- Floor panel of a low TV cabinet. It ties the case together and carries the legs. 2,000 a year, for dry rooms.
- Datum: x from the middle of its length, y from the cabinet's front.
- It fits between two sides whose inner faces are 1170 mm apart; the case is 400 deep. The front edge takes 1 mm edging.
- Two 15 mm dividers stand on it, centred at x = ±207.5, y = 1 to 388.
- A 4 mm back stands at y = 388 to 392 and must be tied to it along its whole length.
- Four steel leg plates, 64 mm square, bolt underneath at x = ±545, y = 55 and 345. Each has four M6 screws on a 48 mm square, reaching 13 mm past the plate. An 8 mm bolt end rises up to 5 mm above each plate's centre.
- A caught leg pulls 420 N on a plate screw.
- Doors 18 mm thick close in front of |x| = 215 and beyond; nothing may show or stand up behind them.

The hard point is 420 N on a screw in a thin panel. A wood thread would have only the board's thickness to bite, so each M6 screw runs into a T-nut pressed in from above. Its flange bears on the upper face, in a seat 20 mm across and 1.5 deep, so the floor stays flat. The foremost seats begin 21 mm from the front, behind the doors.

The panel is 15 mm beech-veneered MDF, 1170 x 399 mm before edging. Pockets 16 mm across and 7 deep underneath clear the bolt ends and leave 8 mm of board.

Three 6 mm dowels at each end sit at y = 50, 210 and 338, which passes them between the T-nut rows at 31, 79, 321 and 369. The dividers use the same three positions, bored 12 deep with 3 mm left below. The back is glued in a groove 4.4 wide and 7 deep.

The router works from both faces, so the panel is turned over once. The end holes are bored on a jig.

The part in CadQuery (millimetres):

```python
"""Bottom."""

import cadquery as cq

BOTH = (-1, 1)
FROM_FRONT = (True, False, False)
WIDTH = 1200
DEPTH = 400
BOARD = 15  # MDF, bought with 0.5 beech veneer on both faces, and listed as MDF
OPEN_BAY_W = 400
INNER_W = WIDTH - 2 * BOARD
DIVIDER_X = (OPEN_BAY_W + BOARD) / 2
LIPPING = 1
BACK_Y = 388
BACK_GROOVE_W = 4.4
BACK_GROOVE_DEPTH = 7
DOWEL_D = 6
DOWEL_YS = (50, 210, 338)
DOWEL_FACE_DEPTH = 12
DOWEL_EDGE_DEPTH = 20
LEG_INSET = 55
LEG_SCREW_PITCH = 48
T_NUT_D = 7.5
T_NUT_FLANGE_T = 1.5
T_NUT_SEAT_D = 20
BOLT_ROOM_D, BOLT_ROOM_DEPTH = 16, 7  # room in the bottom for the bolt's end
DIVIDER_DOWELS = [(side * DIVIDER_X, y) for side in BOTH for y in DOWEL_YS]
LEG_CENTRES = [(side * (WIDTH / 2 - LEG_INSET), y) for y in (LEG_INSET, DEPTH - LEG_INSET) for side in BOTH]
LEG_SCREWS = [(a * LEG_SCREW_PITCH / 2, b * LEG_SCREW_PITCH / 2) for a in BOTH for b in BOTH]
LEG_HOLES = [(x + dx, y + dy) for x, y in LEG_CENTRES for dx, dy in LEG_SCREWS]


def bore(piece, points, z, diameter, depth):
    """Holes into the face at height z of the piece; a negative depth goes up."""
    holes = cq.Workplane("XY", origin=(0, 0, z)).pushPoints(points).circle(diameter / 2).extrude(-depth)
    return piece.cut(holes)


def bore_edges(piece, places, diameter, depth):
    """Holes into the edges of the piece."""
    for at, out in places:
        piece = piece.cut(cq.Workplane(cq.Plane(at, normal=out)).circle(diameter / 2).extrude(-depth))
    return piece


def edge_dowels(length):
    """Place and direction of the dowel holes in both ends of a panel."""
    return [((side * length / 2, y, BOARD / 2), (side, 0, 0)) for side in BOTH for y in DOWEL_YS]


def case_panel(length):
    """An outer panel, with the groove for the back."""
    groove = cq.Workplane("XY", origin=(0, BACK_Y, BOARD - BACK_GROOVE_DEPTH)).box(
        length, BACK_GROOVE_W, BACK_GROOVE_DEPTH, centered=FROM_FRONT
    )
    return (
        cq.Workplane("XY", origin=(0, LIPPING, 0))
        .box(length, DEPTH - LIPPING, BOARD, centered=FROM_FRONT)
        .cut(groove)
    )


def long_panel():
    """What top and bottom share: dowel holes for the sides and the dividers."""
    panel = case_panel(INNER_W)
    panel = bore_edges(panel, edge_dowels(INNER_W), DOWEL_D, DOWEL_EDGE_DEPTH)
    return bore(panel, DIVIDER_DOWELS, BOARD, DOWEL_D, DOWEL_FACE_DEPTH)


bottom = long_panel()
bottom = bore(bottom, LEG_HOLES, BOARD, T_NUT_D, BOARD)
bottom = bore(bottom, LEG_HOLES, BOARD, T_NUT_SEAT_D, T_NUT_FLANGE_T)
bottom = bore(bottom, LEG_CENTRES, 0, BOLT_ROOM_D, -BOLT_ROOM_DEPTH)

result = bottom
```
